Connect an upright control card to the power board below it, electrically and mechanically. Both boards are 1.6 mm thick and soldered.

Take the line of holes in the power board as x = 0, its top as z = 0. The card's near face is at x = -4 and its far face at x = -5.6; its row of holes is at z = 3.5. Both rows have 1 mm holes at 2.54 mm pitch, from y = -17.78 to +20.32. The places at y = 12.7 and 15.24 have no holes.

The card is 48 mm long and 26 mm high and carries only controllers and small parts. Signals are small, but the joint must keep the card square while it is soldered. 100,000 a year.

Two rows of holes at right angles, both at 2.54 mm pitch, are what a catalogue right-angle pin header joins. Buying it beats soldering fourteen single wires and sets every pin at once.

It has sixteen places and fourteen brass pins; the two places without holes stay empty. Each pin goes 3.1 mm below the power board's top, so 1.5 mm shows under the board for the solder. Its horizontal leg passes through the card and stands out 1 mm behind it.

The plastic strip is 2.5 mm square. It lies flat against the card's near face, from x = -4 to -1.5, along the whole row. That face squares the card to the pins before soldering.

It does not square the card to the power board. The strip ends 2.25 mm above that board, and the 0.7 mm pins have 0.3 mm of play in holes 1.6 mm deep, so on the header alone the card could lean by about 10 degrees and nothing would set its height. The carrier that takes the power board through soldering therefore holds the card too. Two arms slide in from the card's ends, each with an upright slot 1.8 mm wide and 20 mm high. Its 0.2 mm of play lets the card lean by only 0.6 degrees.

A 0.5 mm lip at the foot of each slot lies between the power board and the card's lower edge. That edge is 3 mm below the card's row of holes, so the row stands at 3.5 mm. Once the pins are soldered, the arms slide out endways. The price is two arms to close and open on each board. They grip the outer 2 mm of the card's ends, beyond the strip, and the card's designer is asked to keep parts off there.

The part in CadQuery (millimetres):

```python
"""Pin header. Arms on the solder carrier hold the card upright until the pins are soldered."""

import cadquery as cq

BOARD_T = 1.6
PITCH = 2.54
CARD_X = 14.5
HEADER_Z = 3
HEADER_YS = [(k - 7) * PITCH for k in range(16) if k not in (12, 13)]
HEADER_X = CARD_X + BOARD_T + 4
LEAD_L = BOARD_T + 1.5
HEADER_LEADS = 0.7, [(0, y) for y in HEADER_YS]


def block(x0, x1, y0, y1, z0, z1):
    return cq.Workplane("XY", origin=(x0, y0, z0)).box(x1 - x0, y1 - y0, z1 - z0, centered=False)


def leads(spec, top):
    d, places = spec
    return cq.Workplane("XY", origin=(0, 0, -LEAD_L)).pushPoints(places).circle(d / 2).extrude(LEAD_L + top)


reach, high = HEADER_X - CARD_X, HEADER_Z + 0.5
pins = (
    cq.Workplane("YZ")
    .pushPoints([(y, high) for y in HEADER_YS])
    .circle(0.3)
    .extrude(-(reach + 1))
)
header = (
    block(BOARD_T - reach, BOARD_T - reach + 2.5, HEADER_YS[0] - PITCH / 2, HEADER_YS[-1] + PITCH / 2, high - 1.25, high + 1.25)
    .union(pins)
    .union(leads(HEADER_LEADS, high + 0.5))
)

result = header
```
